A robot's battery leaves through an opening in its steel tail panel, and this part closes that opening against spray and stones. Take the panel's top edge, at mid-width, as datum. The opening is 424 mm wide, starts 38 mm down and runs out through the lower edge at 185 mm, where the end of the battery tray crosses it. M5 threads in the panel stand 223 mm to each side, 55 and 150 mm down. Sponge tape, 20 mm wide and 5 thick, goes round the opening and should be squeezed to 3.5 mm. One person removes the part with a hand tool. 30 are needed a year.

A plate over the outside of the opening needs no fitting into a frame, and the soft seal takes up the panel's unevenness. It is laser cut from 2 mm DC01, folded along two edges and powder coated.

- **Size:** 472 x 171 mm, and 20 mm deep at the rims. It overlaps the opening by 24 mm at the sides and top, which covers the 20 mm tape. Below, it ends level with the panel, where the tape seals on the tray's end.
- **Holes:** four of 6.6 mm for M5, so the plate finds its place although the threads sit in a welded panel.
- **Few screws:** four make the battery quick to reach, but leave 446 mm without a screw along the top, and as much along the bottom. A flat 2 mm plate would bow there and let the sponge relax: even a soft sponge, at 15 kPa, pushes on the top edge with 0.3 N/mm, which would bow the whole plate by 6 mm, and the squeeze is only 1.5 mm. The tape midway would stay near its free 5 mm instead of 3.5, and spray could pass.
- **Rims:** the top and bottom edges are therefore folded 20 mm outward, which raises the plate's second moment of area from 114 to 8000 mm⁴. With 0.3 N/mm on both edges it bows by 5 x 0.6 x 446⁴ / (384 x 210,000 x 8000) = 0.2 mm. The edges also tip outward, as the tape pushes up to 28 mm beyond the screws: 67 N at each corner, on a strip of plate taken as 50 mm wide, adds about 0.4 mm. That leaves 0.9 of the 1.5 mm squeeze, so the tape midway is near 4.1 mm, still short of the 3.5 asked. Whether this keeps spray out has to be tested with a hose along both edges.
- **What the rims bring with them:** they make the robot 17 mm longer. They slope back toward the panel by 5 degrees, so water runs off at their open ends, but from the upper one it also reaches the tape. The lower bend leaves the tape's lowest 4 mm unbacked; the tray's end meets it above that, 5 mm up.

The model, in CadQuery:

```python
"""Battery hatch."""

from math import cos, radians
import cadquery as cq

PANEL_HOLE = 6.6


def grid(xs, ys):
    return [(x, y) for x in xs for y in ys]


def both(size):
    return (-size, size)


PANEL = 2
Z_SKIRT = 395
Z_REAR_WAIST = 579
SKIRT_LEAN = 5
HATCH_HALF, HATCH_TOP, HEM = 212, -38, (Z_SKIRT - Z_REAR_WAIST) / cos(radians(SKIRT_LEAN))  # heights from the panel's top edge, along its 5 degree slope; down is negative
HATCH_SCREWS = grid(both(HATCH_HALF + 11), (-55, -150))
SERVICE_LAP = 24
HATCH_RIM = 20  # depth of the rims that keep the top and bottom edges straight against the tape


def trough(length, low, high, floor, radius):
    """Block along X from y = low to high, standing on z = floor, with its two lower long edges rounded."""
    return (
        cq.Workplane("XY", origin=(0, low, floor))
        .box(length, high - low, HATCH_RIM, centered=(True, False, False))
        .edges("|X and <Z")
        .fillet(radius)
    )


half, top = HATCH_HALF + SERVICE_LAP, HATCH_TOP + SERVICE_LAP
hatch = trough(2 * half, HEM, top, 0, 2 * PANEL).cut(
    trough(2 * half + 2, HEM + PANEL, top - PANEL, PANEL, PANEL)
)
hatch = hatch.edges("|Y").edges(">Z").fillet(3)  # the rims' free corners
hatch = hatch.cut(
    cq.Workplane("XY").pushPoints(HATCH_SCREWS).circle(PANEL_HOLE / 2).extrude(PANEL)
)

result = hatch
```
